Two steel pole pieces surround the armature of a hand-cranked generator with an air gap of only 0.3 mm. This part closes their left end, holds them apart and carries two bearings and a switch.

From the armature's axis, x away from the wall and y up:
- The poles' ends span x ±25, at y 10 to 22 and −10 to −22. Each has M4 holes at x ±18, y ±16 and 3 mm dowels at x ±11.5, y ±18.
- The poles seat on a wooden panel at x −25, which this part mustn't touch.
- Flanged bushes, 12 mm outside, press in at the axis and at x 32.4.
- A switch stack 12 mm wide is held by M3 screws at x 0 and 32.4, y 44.
- A hard push on the crank puts about 120 N sideways on the outer bush.
- Magnetic flux must not pass from pole to pole through it.
- 1,000 a year; no press tools.

Steel would bridge the two poles, so the plate is brass C260, 3 mm thick. At 120 N the bush presses on its seat with 120 / (12 × 3) = 3.3 MPa.

The outline is laser-cut, with 4 mm corners. The bush seats, dowel holes and slots are then finished in one set-up, because their positions set the 0.3 mm air gap.

Each pole has one close hole, at x 11.5, and one slot, at x −11.5. The hole places the pole and the slot stops it turning, without asking for an exact pitch between dowels. The slots are 3.5 mm long and 3.05 mm high. Screw holes of 4.5 mm leave the placing to the dowels.

The rear edge stops at x −24, 1 mm clear of the panel. The top rises to y 50 to back the whole switch stack, whose M3 screws thread into the plate.

The model, in OpenSCAD:

```openscad
// Switch plate.

$fn = 96;

M4_CLEAR = 4.5;
PLAY = 0.05;
SNUG = 0.02;
POLE_W = 50;
POLE_T = 12;
POLE_GAP = 20;
POLE_OUT = POLE_GAP / 2 + POLE_T;
POLE_MID = POLE_OUT - POLE_T / 2;
END_SCREW_X = 18;
END_SCREWS = [for (a = [-1, 1], b = [1, -1]) [a * END_SCREW_X, b * POLE_MID]];
DOWEL_D = 3;
DOWEL_X = 11.5;
DOWEL_Z = 18;
DOWEL_SLOT = 3.5;
DOWEL_HOLES = [for (s = [-1, 1]) [DOWEL_X, s * DOWEL_Z]];
DOWEL_SLOTS = [for (s = [-1, 1]) [-DOWEL_X, s * DOWEL_Z]];
PLATE_T = 3;
PLATE_R = 4;
NOSE_L = 15;
NOSE_W = 20;
BUSH_D = 12;
MODULE = 0.6;
GEAR_TEETH = 90;
PINION_TEETH = 18;
CENTRES = MODULE * (GEAR_TEETH + PINION_TEETH) / 2;
STACK_RISE = 44;
STACK_W = 12;

module slot(length, d) {
    hull()
        for (s = [-1, 1])
            translate([s * (length - d) / 2, 0]) circle(d = d);
}

// Outline of an end plate.
// Its origin lies on the armature's axis; top: the corners between its nose and its back edge.
module end_plate(crank_seat, top) {
    back = 1 - POLE_W / 2;
    nose = CENTRES + NOSE_L;
    difference() {
        offset(r = PLATE_R) offset(delta = -PLATE_R)
            polygon(concat([
                [back, POLE_OUT],
                [back, -POLE_OUT],
                [POLE_W / 2, -POLE_OUT],
                [nose, -NOSE_W / 2],
                [nose, NOSE_W / 2]
            ], top));
        circle(d = BUSH_D);
        translate([CENTRES, 0]) circle(d = crank_seat);
        for (p = END_SCREWS) translate(p) circle(d = M4_CLEAR);
        for (p = DOWEL_HOLES) translate(p) circle(d = DOWEL_D + SNUG);
        for (p = DOWEL_SLOTS) translate(p) slot(DOWEL_SLOT, DOWEL_D + PLAY);
    }
}

top = STACK_RISE + STACK_W / 2;

linear_extrude(PLATE_T)
    difference() {
        end_plate(BUSH_D, [[CENTRES + STACK_W / 2, top], [-STACK_W / 2, top]]);
        for (x = [0, CENTRES]) translate([x, STACK_RISE]) circle(d = 3);
    }
```
